A small amplifier box is closed from below by this part, which also carries its circuit board. The case above is 47 x 28 mm with 3 mm corners and a 35 x 24 mm cavity. From the centre of that outline, its M2.5 threads are at (20, ±6.5) and (-20, ±5.5). The board is 34 x 23 mm and 1.6 mm thick, with 2.7 mm holes at (-13, -7.5) and (13, 7.5) for M2.5 screws 6 mm long, and needs room below for solder joints. The box is strapped down on a flat plate in a workshop, so nothing may stand out underneath. 300 a year are made.

The box has to lie flat, so the four case screws are countersunk. The countersinks are 5.8 mm across and 1.45 mm deep, which a 2.5 mm lid holds with 1 mm of straight hole left.

Two bosses, 6 mm across and 3 mm high, lift the board clear for its solder joints. Boss and lid together give 5.5 mm of thread, and a 6 mm screw uses 4.4 mm of that below the board, so its tip stays inside the lid's underside. The tapped holes go right through and need thread lock to keep oil out.

Lid and bosses are milled in one piece from 6061 plate. Separate spacers would be two more loose pieces to fit. The outline follows the case, corners included.

CAD program (CadQuery, mm):

```python
"""Preamplifier lid."""

import cadquery as cq

CLEARANCE = {2.5: 2.9, 3: 3.4, 4: 4.5, 6: 6.6}
BOX_L = 47
BOX_W = 28
BOX_CORNER_R = 3
LID_T = 2.5
LID_HOLES = [(x, side * y) for x, y in ((20, 6.5), (-20, 5.5)) for side in (1, -1)]  # the lid fits one way only
LID_SINK_D = 5.8
BOSS_D = 6
BOSS_H = 3
BOSSES = [(-13, -7.5), (13, 7.5)]


lid = (
    cq.Workplane("XY")
    .rect(BOX_L, BOX_W)
    .extrude(LID_T)
    .edges("|Z")
    .fillet(BOX_CORNER_R)
    .faces(">Z")
    .workplane(origin=(0, 0, 0))
    .pushPoints(BOSSES)
    .circle(BOSS_D / 2)
    .extrude(BOSS_H)
    .faces(">Z")
    .workplane(origin=(0, 0, 0))
    .pushPoints(BOSSES)
    .hole(2.5)
    .faces("<Z")
    .workplane(origin=(0, 0, 0))
    .pushPoints(LID_HOLES)
    .cskHole(CLEARANCE[2.5], LID_SINK_D, 90)
)

result = lid
```
